A 42 mm gear motor weighing 0.75 kg drives a robot's wheel through a toothed belt. Hold it on the flat chassis plate so that the belt can be tensioned.

The shaft lies level, 32.5 mm above the plate. The motor's face has a 25 mm boss, 2.5 mm high, and four M4 threads on a 35 mm circle at 45°. The pulley starts 4 mm in front of that face with a 23 mm hub, 8 mm long. The belt runs 19 mm in front and pulls level, square to the shaft, with up to 250 N.

The plate has two slots 5.5 mm wide and 24 mm apart, 20 mm behind the motor's face. They allow 2 mm of movement each way along the belt. Only the underside can be reached once the motor is in. We need 40 a year, two per robot.

An angle does this with one bend: an upright for the motor's face and a foot that runs back under the motor. It is laser-cut from 3 mm mild steel, bent and zinc-plated. Three millimetres is thick enough to take the 2.5 mm boss and still leaves 1 mm before the pulley.

The belt pulls 17.5 mm in front of the sheet's middle and twists the upright. At 44 mm wide, the stress is 3 × 250 × 17.5/(44 × 9) = 33 MPa. The pull also acts 32.5 mm above the plate and twists the foot, with up to 3 × 250 × 32.5/(44 × 9) = 62 MPa, which mild steel carries.

The foot is 30 mm long behind the motor's face. Its two 6.4 mm holes take clinched M5 nuts, so the screws are turned from below while the motor is pulled along the slots. The nuts stand 2 mm high and stay more than 7 mm under the motor. The boss hole is 25.3 mm and locates the motor. The upper corners are rounded to 8 mm.

The part in OpenSCAD (millimetres):

```openscad
// Motor bracket. The motor's face lies against x = 0, the foot on z = 0.

$fn = 96;
eps = 0.01;

CLEAR_4 = 4.5;
CLINCH_5 = 6.4;  // self-clinching nut: hole
PLATE_T = 5;
SHEET_T = 3;
CHASSIS_Z = 25;
FLOOR_Z = CHASSIS_Z + PLATE_T;
WHEEL_D = 125;
AXLE_Z = WHEEL_D / 2;
MOTOR_X = 38;
MOTOR_BOSS_D = 25;
MOTOR_PCD = 35;
MOTOR_BRACKET_W = 44;
MOTOR_FOOT = 30;
MOTOR_FOOT_SCREW = [18, 12];
CORNER_R = 8;

axis_z = AXLE_Z - FLOOR_Z;
top_z = axis_z + MOTOR_BRACKET_W / 2;

module ring_of(pcd, count, start = 0) {
    for (k = [0 : count - 1])
        rotate(start + 360 * k / count) translate([pcd / 2, 0]) children();
}

function arc(centre, r, from, to, steps = $fn / 4) =
    [for (i = [0 : steps])
        let (a = from + (to - from) * i / steps)
        centre + r * [cos(a), sin(a)]];

// The section of a sheet with a square bend of inside radius t; its upright stands on x = 0 to t.
module folded(t, foot, height) {
    bend = [-t, 2 * t];
    polygon(concat(
        [[-foot, 0]],
        arc(bend, 2 * t, -90, 0),
        [[t, height], [0, height]],
        arc(bend, t, 0, -90),
        [[-foot, t]]
    ));
}

// The bracket seen along x, with its upper corners rounded.
module outline() {
    hull() {
        translate([-MOTOR_BRACKET_W / 2, -eps])
            square([MOTOR_BRACKET_W, top_z - CORNER_R + eps]);
        for (side = [-1, 1])
            translate([side * (MOTOR_BRACKET_W / 2 - CORNER_R), top_z - CORNER_R])
                circle(CORNER_R);
    }
}

difference() {
    intersection() {
        rotate([90, 0, 0])
            linear_extrude(MOTOR_BRACKET_W + 2 * eps, center = true)
                folded(SHEET_T, MOTOR_FOOT, top_z + eps);
        translate([-MOTOR_FOOT - eps, 0, 0])
            rotate([90, 0, 90])
                linear_extrude(MOTOR_FOOT + SHEET_T + 2 * eps)
                    outline();
    }

    for (side = [-1, 1])
        translate([MOTOR_FOOT_SCREW[0] - MOTOR_X, side * MOTOR_FOOT_SCREW[1], -eps])
            cylinder(d = CLINCH_5, h = SHEET_T + 2 * eps);

    translate([-eps, 0, axis_z]) rotate([0, 90, 0]) {
        cylinder(r = MOTOR_BOSS_D / 2 + 0.15, h = SHEET_T + 2 * eps);
        ring_of(MOTOR_PCD, 4, 45)
            cylinder(d = CLEAR_4, h = SHEET_T + 2 * eps);
    }
}
```
